The controls and cooler of a welding machine stand on a low steel skid. Two runners form its long sides; this member ties them together under the deck.

- Runners: tubes 50 mm wide and 100 mm high, standing on the floor, with 850 mm between their inner faces.
- A 5 mm steel deck lies on top and should be supported evenly.
- Three per skid. Two of them lie directly under 50 mm square posts that stand on the deck.
- The posts carry about 50 kg of electrical equipment, centred 200 mm in front of them, which tips them forward.
- Make 30 a year; they get dusty and now and then wet with coolant.

The posts decide this part. Their load makes 50 kg x 9.81 x 0.2 m = 98 N m, or 49 N m each, and a 5 mm deck alone would flex under that. A tube running fore and aft below each post takes the moment in its stiff direction.

The section is 50 x 100 mm with 3 mm walls. Its modulus is about 22,000 mm³, so the stress is near 2 MPa. The width matches the post above. The height matches the runners, which keeps the deck flat and lets the tube stand on the floor as well.

Cut to 850 mm, it butts squarely between the runners and is welded there, which also closes its ends against coolant.

S235 tube welds readily to the runners. It takes two saw cuts and no drilling.

The model, in CadQuery:

```python
"""Skid cross tube."""

import cadquery as cq

SKID_W = 950
SKID_H = 100
SKID_TUBE = 50
SKID_WALL = 3


def box_tube(a, b, wall, length):
    """A rounded rectangular tube along Y, about the origin."""
    outer = cq.Workplane("XY").box(a, length, b).edges("|Y").fillet(2 * wall)
    inner = (
        cq.Workplane("XY")
        .box(a - 2 * wall, length, b - 2 * wall)
        .edges("|Y")
        .fillet(wall)
    )
    return outer.cut(inner)


def make_skid_cross_tube():
    return box_tube(SKID_TUBE, SKID_H, SKID_WALL, SKID_W - 2 * SKID_TUBE)


result = make_skid_cross_tube()
```
